Two ball bearings, 2 x 6 x 3, carry the shaft of a small fan rotor at up to 15,500 rpm. This part holds them and joins the motor to the fan's plastic housing.

Datum is its foot. The housing is moulded round the first 2.7 mm and must never let go, neither turning nor sliding. From 3.5 up, a wound stator with a 7.64 bore is bonded on. The rotor's hub begins at 18.2, and a preload spring needs 3.2 mm between it and the outer bearing. The bearings' outer rings are 4.8 inside, and their inner rings must touch nothing here. A spring of a few newtons pulls the two bearings toward each other, so each needs a stop. Both must run true to one another for five years of continuous, warm running. 600,000 a year.

Alignment of the two seats decides this part. It is turned from C360 brass bar, which cuts fast and clean, with both seats cut in one chucking.

The length is 15, which leaves the 3.2 for the spring. Each end has a seat 3 deep and 5.995 wide for the 6 mm outer ring, a light press, with a lead-in of 0.15 by 0.25. Between them the bore is 5. That leaves a shoulder 0.5 high, which stops the outer ring and stays clear of the inner one. The bearings end up 12 apart between centres, as far as the tube allows.

Outside it is 7.6, a bonding fit in the stator's 7.64, and the wall over each seat is 0.8, or 0.6 under the groove. Near the foot a groove, 7.2 wide across and 1 long, fills with plastic when the housing is moulded and holds the tube lengthwise. The foot is knurled against turning.

The model, in OpenSCAD:

```openscad
// Bearing tube. Its foot is knurled and grooved where the housing grips it; the knurl is left out of the model.

$fn = 96;

BEARING_D = 6;
BEARING_W = 3;
TUBE_D = 7.6;
TUBE_BORE = 5;
TUBE_LENGTH = 15;
TUBE_KEY = [0.9, 1.9, 7.2];  // low, high, diameter
BEARING_SEAT = BEARING_D - 0.005;  // M6
SEAT_LEAD = [0.15, 0.25];  // the lead-in's width and depth
eps = 0.01;

module tube_outside() {
    low = TUBE_KEY[0];
    high = TUBE_KEY[1];
    d = TUBE_KEY[2];
    rotate_extrude()
        polygon([
            [0, 0], [TUBE_D / 2, 0], [TUBE_D / 2, low], [d / 2, low],
            [d / 2, high], [TUBE_D / 2, high], [TUBE_D / 2, TUBE_LENGTH], [0, TUBE_LENGTH]
        ]);
}

module seat() {
    r = BEARING_SEAT / 2;
    wide = SEAT_LEAD[0];
    deep = SEAT_LEAD[1];
    rotate_extrude()
        polygon([
            [0, -eps], [r + wide, -eps], [r + wide, 0],
            [r, deep], [r, BEARING_W], [0, BEARING_W]
        ]);
}

difference() {
    tube_outside();
    translate([0, 0, -eps])
        cylinder(h = TUBE_LENGTH + 2 * eps, d = TUBE_BORE);
    seat();
    translate([0, 0, TUBE_LENGTH])
        mirror([0, 0, 1])
            seat();
}
```
